- Hangs the tray of a standing aid on two parallel arms, which keep it level as it rises. One plate stands on each side of the arms, inner faces 60 mm apart.
- Datum: the lower arm's pin. The upper arm's pin is 103 mm in front and 51 mm above. Both pins are 14 mm and turn with the plates.
- The arms slope upward to the rear, from 30° at rest to 73° when raised.
- Two cross tubes, 25 wide and 30 high, carry the tray. Their undersides are 46 mm up. The front tube's rear face is 148 mm in front of the datum; the rear tube stands right over it.
- A user leans on the tray with 300 N, 76 mm in front of the datum.
- Make 600 a year.

Each plate has to tie two pins and two tubes together in one plane, so a flat profile does it all: 3 mm S355, laser-cut.

The lines of the two arms are never closer than 96 mm, at rest. Leaning then loads the upper arm with 300 N × 76 / 96 = 240 N. Even if both forces met at the lower pin, two 3 mm walls on a 14 mm pin would see about 6 MPa.

The plate fills the space between the tubes, so it butts against the front tube's rear face and the rear tube's front face. A lobe runs on under the rear tube and down to the lower pin, with at least 11 mm of steel round the hole. The lower edge slopes straight from the front tube to that lobe.

The pin holes are reamed through both plates in line after welding. A 0.5 mm lead-in on one face guides the pins.

The part in build123d (millimetres):

```python
"""Carrier plate."""

from math import cos, radians, sin
from build123d import *

def toward(start, length, angle):
    """The point at that length and angle from start."""
    return (start[0] + length * cos(radians(angle)), start[1] + length * sin(radians(angle)))


SKIN = 3  # wall of the tray
CHEEK_T = 3
ARM_PIVOT = (195, 649)
GUIDE_PIVOT = (92, 700)
PIN_D = 14
LEAD_IN = 0.5
ARM_L = 320
ARM_ANGLE = 30
ARM_HEAD, GUIDE_HEAD = toward(ARM_PIVOT, ARM_L, ARM_ANGLE), toward(GUIDE_PIVOT, ARM_L, ARM_ANGLE)
TRAY_Z = 898
BATTEN = (520, 40, 10)
BEAM = (25, 30, 3)
BEAM_Y = (312, 472)
BEAM_TOP = TRAY_Z - SKIN - BATTEN[2]
BEAM_Z = BEAM_TOP - BEAM[1]
CARRIER = [(BEAM_Y[0] + BEAM[0] / 2, BEAM_TOP - 2), (BEAM_Y[0] + BEAM[0] / 2, BEAM_Z + 2), (484, 782, 17), (494, 820, 20), (BEAM_Y[1] + BEAM[0] / 2 - 2, BEAM_Z),
           (BEAM_Y[1] - BEAM[0] / 2, BEAM_Z), (BEAM_Y[1] - BEAM[0] / 2, BEAM_TOP - 2)]


def outline(corners, about=(0, 0)):
    """A face through the corners, measured from about; a third figure rounds that corner."""
    points = [(c[0] - about[0], c[1] - about[1]) for c in corners]
    turn = sum(a[0] * b[1] - b[0] * a[1] for a, b in zip(points, points[1:] + points[:1]))
    with BuildSketch() as face:
        Polygon(*(points if turn > 0 else points[::-1]), align=None)
        for point, corner in zip(points, corners):
            if len(corner) > 2:
                fillet(face.vertices().sort_by_distance((*point, 0))[0], corner[2])
    return face.sketch


def measured(about, *points):
    return [(p[0] - about[0], p[1] - about[1]) for p in points]


def plate(face, thickness, *holes):
    """A flat piece; each set of holes is (diameter, places)."""
    with BuildPart() as piece:
        extrude(face, thickness, dir=(0, 0, 1))
        for d, places in holes:
            with Locations(*places):
                Hole(d / 2)
    return piece.part


def pin_plate(face, thickness, pins, *holes):
    """A flat piece with reamed holes, (diameter, places), that have a lead-in on the face from which the pins come."""
    with BuildPart() as piece:
        add(plate(face, thickness, *holes))
        for d, places in pins:
            with Locations(*[Location((*at, 0), (180, 0, 0)) for at in places]):
                CounterSinkHole(d / 2, d / 2 + LEAD_IN, counter_sink_angle=90)
    return piece.part


result = pin_plate(outline(CARRIER, ARM_HEAD), CHEEK_T, [(PIN_D, measured(ARM_HEAD, ARM_HEAD, GUIDE_HEAD))])
```
